Under a robot's hollow base, two cable bundles, 44 and 33 mm thick, lie in a slack loop that creeps as the robot turns. They need a floor that holds their ends and lets water drain. Heights count from the plane on which the base stands. The base's opening is 516 mm across. Four pockets, 50.6 mm radially by 40.6 mm, lie at 262 mm radius and at 20°, 115°, 245° and 335°. Their roofs are 16 mm up, with an M6 thread in each at 274 mm radius. A steel plate lies below, its top 1 mm up. The bundles' two-bolt clamps have feet 5 mm thick and sit at (−40, 175), with M8 screws 76 mm apart, and at (−70, 90), with M6 screws 54 mm apart, both pairs along y. Yearly need: 300.

Height decides this part: only 15 mm lies between the pocket roofs and the plate. A flat 3.04 mm sheet leaves 12 mm beneath it for screw heads and clamp nuts. A 16 mm long M8 clamp screw still ends 4 mm above the plate.

The disc is 508 mm across, which leaves a 4 mm gap between the ears for draining and keeps the bundles off whatever is below. Four ears of 50 × 40 mm enter the pockets with 0.3 mm of play per side. Their uneven angles stop the tray from going in turned or upside down, which would put the clamps in the wrong place.

Mild steel is laser-cut with every hole in one run. The rim is then broken on both sides, so that it can't cut hands or sleeves during assembly, and the tray is zinc-plated against damp. The ears' roots have 2 mm fillets.

CAD program (FreeCAD, mm):

```python
"""Harness tray; z = 0 is its underside, 12.96 above the plane on which the base stands."""

import math
import FreeCAD as App
import Part
from FreeCAD import Vector

Z = Vector(0, 0, 1)
SHEET = 3.04
CLEAR = {3: 3.4, 4: 4.5, 5: 5.5, 6: 6.6, 8: 9, 10: 11, 12: 13.5, 16: 17.5, 20: 22, 25: 25.5}


def polar(r, angle, about=(0, 0)):
    return about[0] + r * math.cos(math.radians(angle)), about[1] + r * math.sin(math.radians(angle))


TRAY_D = 508
TRAY_SCREW_R = 274
TRAY_ROOT = 2
TRAY_EAR = (50, 40, 6)
TRAY_EAR_R = 262
TRAY_ANGLES = (20, 115, 245, 335)
TRAY_CLAMPS = {"Harness clamp": (-40, 175), "Bundle clamp": (-70, 90)}  # where the loop begins
TRAY_SCREWS = [polar(TRAY_SCREW_R, angle) for angle in TRAY_ANGLES]
BUNDLE_D, BUNDLE_SPAN = 33, 27  # the leads of motors 1 and 2
POST_SPAN = 38
HARNESS_D = 44
HOSE_D = 28
HOSE_SPAN = 25
SLEEVE_D, SLEEVE_SPAN = 19, 20  # the leads of motor 6
SADDLES = {"Harness clamp": (HARNESS_D, POST_SPAN, 8), "Bundle clamp": (BUNDLE_D, BUNDLE_SPAN, 6), "Hose clamp": (HOSE_D, HOSE_SPAN, 6), "Sleeve clamp": (SLEEVE_D, SLEEVE_SPAN, 5)}

# The disc's seam lies inside the first ear, so that the rim is not split between ears
disc = Part.makeCylinder(TRAY_D / 2, SHEET).rotated(Vector(0, 0, 0), Z, TRAY_ANGLES[0])

length, width, corner = TRAY_EAR
ear = Part.makeBox(length, width, SHEET, Vector(TRAY_EAR_R - length / 2, -width / 2, 0))
ear = ear.makeFillet(corner, [e for e in ear.Edges if e.BoundBox.ZLength > SHEET / 2])
ears = [ear.rotated(Vector(0, 0, 0), Z, angle) for angle in TRAY_ANGLES]
tray = disc.multiFuse(ears).removeSplitter()

# Upright edges where the ears meet the rim
roots = [
    e for e in tray.Edges
    if abs(e.CenterOfMass.z - SHEET / 2) < 0.01
    and abs(math.hypot(e.CenterOfMass.x, e.CenterOfMass.y) - TRAY_D / 2) < 0.01
]
tray = tray.makeFillet(TRAY_ROOT, roots)

holes = [Part.makeCylinder(CLEAR[6] / 2, SHEET, Vector(x, y, 0)) for x, y in TRAY_SCREWS]
for piece, (x, y) in TRAY_CLAMPS.items():
    _, span, size = SADDLES[piece]
    for u in (span, -span):
        holes.append(Part.makeCylinder(CLEAR[size] / 2, SHEET, Vector(x, y - u, 0)))
tray = tray.cut(holes)

result = tray
Part.show(result)
```
